This tube carries a motor pod at the end of a drone's folding arm. Measure from its inner end.

- Inner end: a clamped socket with a 25 mm bore holds the first 38 mm. A 4 mm sleeve crosses it upright at 12 mm.
- Outer end: a split pod with a 25 mm bed takes the tube up to 30 mm short of the motor's axis, which must lie at 256 mm. Two 3 mm pegs, above and below, enter the tube 48 mm inboard of that axis.
- Load: 40 N upward at the motor.
- Three motor leads, or six from a pair of motors, run inside.
- Every gram counts. Used outdoors; 2,000 a year.

The seats give 25 mm outside and 256 − 30 = 226 mm of length, so the wall and the material are what is left to choose.

The worst bending is at the socket's mouth: 40 N × (256 − 38) mm = 8.7 N m. A 0.5 mm wall has a section modulus of 231 mm³, which gives 38 MPa. 6061-T6 carries that several times over, and the tube weighs about 23 g. A 1 mm wall would nearly double that for strength the arm cannot use.

The 24 mm bore leaves ample room for the leads. Two holes go through both walls: 4.1 mm at 12 mm for the sleeve, and 3.2 mm at 208 mm for the pegs. Drilled in one jig, they keep the pod square to the hinge. The tube is sawn from drawn stock and black anodised. The leads rub on its ends and holes as the arm shakes, most of all where they leave the outer end, and sharp edges would cut them; a cut lead can short and stop the motor in flight. So before anodising, the holes are deburred inside and the inner edge of both ends is chamfered by 0.2 mm, which leaves 0.3 mm of the wall's end flat.

The part in CadQuery (millimetres):

```python
"""Side arm tube."""

import cadquery as cq

CROSS_HOLE = 4.1
TUBE_D, TUBE_WALL = 25, 0.5
SIDE_TUBE_L = 226
TUBE_X = 8
ROOT_BOLT_X = 20
POD_TUBE_IN = 38
PEG_X = 20
PEG_HOLE = 3.2
EDGE_BREAK = 0.2  # inside both ends, so that they don't cut the motor leads


def arm_tube_holes(length):
    return [(ROOT_BOLT_X - TUBE_X, CROSS_HOLE), (length - POD_TUBE_IN + PEG_X, PEG_HOLE)]


d = TUBE_D
wall = TUBE_WALL
length = SIDE_TUBE_L
holes = arm_tube_holes(SIDE_TUBE_L)

part = (
    cq.Workplane("YZ")
    .circle(d / 2)
    .circle(d / 2 - wall)
    .extrude(length)
    .edges(cq.selectors.RadiusNthSelector(0))
    .chamfer(EDGE_BREAK)
)
for x, hole in holes:  # deburred inside before anodising
    part = part.cut(cq.Workplane("XY").center(x, 0).circle(hole / 2).extrude(d, both=True))

result = part
```
